Eight uprights stand on the base plate of a mobile robot. Four hold up a loose metal hoop; four hold the roof of a plastic cover on rubber buffers, and serve for hoisting when the cover is off. One part is to do for all eight, so 2,400 are needed a year.

- Base plate: steel, 8 mm thick, with a 9 mm hole at each place, reached from below.
- Top face: 180 mm above the plate.
- Hoop: its edge, 2 mm wide, rests across the top within 2 mm of the centre.
- Buffers: M8 stud, 8 mm long.
- Hoisting: M8 eye bolts, shank 13 mm. The robot weighs 171 kg and two of the four may carry it, 840 N each; allow 100 N sideways at the top.

At 2,400 a year the pillar should be little more than a cut length of bar. I take drawn 20 mm aluminium, face it to 180 mm, chamfer it and tap both ends.

Both ends get the same M8 thread, 16 mm deep, so it can't be fitted upside down. A 20 mm long screw from below has 12 mm left in the thread after the plate. At the top, the thread swallows the 8 mm stud and the 13 mm eye bolt.

Sideways pull bends it only lightly. At the foot, with the thread taken off, 100 × 180 / 765 gives 24 MPa. That holds only while the slings hang within 6° of upright, where 840 × tan 6° is 88 N, so the robot must be hoisted from a lifting frame with a sling straight above each eye bolt. Slings that lean 45° to a single hook would pull 840 N sideways, and bend the foot with 198 MPa. The 20 mm top also gives the hoop a landing on both sides of the threaded hole, though the hoop isn't exactly over the centre.

The part in OpenSCAD (millimetres):

```openscad
// Pillar. Four carry the guard ring and four the roof of the shell. With the shell off, these four take M8 eye bolts for lifting.

$fn = 96;

PITCH = [[3, 0.5], [4, 0.7], [5, 0.8], [6, 1], [8, 1.25]];
CORE = [[3, 2.5], [4, 3.3], [5, 4.2], [6, 5], [8, 6.8]];
PILLAR_D = 20;
PILLAR_L = 180;
ROD_TAP = 16;
eps = 0.01;

// What a blind tapped hole takes away, from z = 0 down.
module tapped(size, depth) {
    core = lookup(size, CORE);
    floor_z = depth + 3 * lookup(size, PITCH);
    rotate_extrude()
        polygon([
            [0, eps],
            [0, -floor_z - 0.3 * core],
            [core / 2, -floor_z],
            [core / 2, -depth],
            [size / 2, -depth],
            [size / 2, eps]
        ]);
}

PILLAR_SECTION = [
    [0, 0],
    [PILLAR_D / 2 - 0.5, 0],
    [PILLAR_D / 2, 0.5],
    [PILLAR_D / 2, PILLAR_L - 0.5],
    [PILLAR_D / 2 - 0.5, PILLAR_L],
    [0, PILLAR_L]
];

difference() {
    rotate_extrude() polygon(PILLAR_SECTION);
    translate([0, 0, PILLAR_L]) tapped(8, ROD_TAP);
    rotate([180, 0, 0]) tapped(8, ROD_TAP);
}
```
